Design the piece that holds a robot's fixed wheel axle in its suspension arm. The axle is 17 mm in diameter with two flats 14 mm across, each 9.6 mm wide, and lies in a downward-open jaw through the 20 mm thick arm. Its lower flat stands 0.5 mm proud of the arm's underside. On each side of the axle, 18 mm from its middle, the arm has an M6 thread 14 mm deep. The hub motor reacts on the axle with up to 15 N m in both directions, and the flat must not rock. It works indoors, near the floor, and must come off from below when a wheel is changed. Yearly need: 6,000.

To stop the flats from rocking, the clamp must press with at least 15 N m / 9.6 mm = 1.6 kN. I take four times that, so that neither flat lifts at an edge, and each M6 screw pulls 3.1 kN.

A plain bar does it. Each screw acts about 15.6 mm from the pressure under its half of the flat, which bends the bar with 48 N m. At 20 x 12 mm the section is 480 mm³ and sees 101 MPa. An 8 mm bar would see 227 MPa, at the edge of yield for S235.

It is laser-cut from 12 mm plate, drilled 6.6 mm in two places 36 mm apart, and zinc plated. The width matches the arm, and the length of 52 mm leaves 8 mm beyond each hole's middle. Its flat top bears only on the axle, since the 0.5 mm gap to the arm stays open. It has no handed side and fits either way up.

The part in CadQuery (millimetres):

```python
"""Axle clamp, in its place under the arm: z = 0 is the floor, and the axle's middle runs along x at TYRE_D / 2."""

import cadquery as cq

SIDES = (1, -1)  # the two sides of the axle, along y
CLEAR = {3: 3.4, 4: 4.5, 5: 5.5, 6: 6.6}
TYRE_D = 165
AXLE_FLATS = 14
ARM_T = 20
CLAMP_T = 12
CLAMP_SCREW_Y = 18

CLAMP_Z = (TYRE_D - AXLE_FLATS) / 2 - CLAMP_T
CLAMP_SCREWS = [(0, s * CLAMP_SCREW_Y) for s in SIDES]

clamp = (
    cq.Workplane("XY", origin=(0, 0, CLAMP_Z))
    .rect(ARM_T, 2 * CLAMP_SCREW_Y + 16)
    .extrude(CLAMP_T)
    .edges("|Z")
    .fillet(3)
    .faces(">Z")
    .workplane(origin=(0, 0, 0))
    .pushPoints(CLAMP_SCREWS)
    .hole(CLEAR[6])
)

result = clamp
```
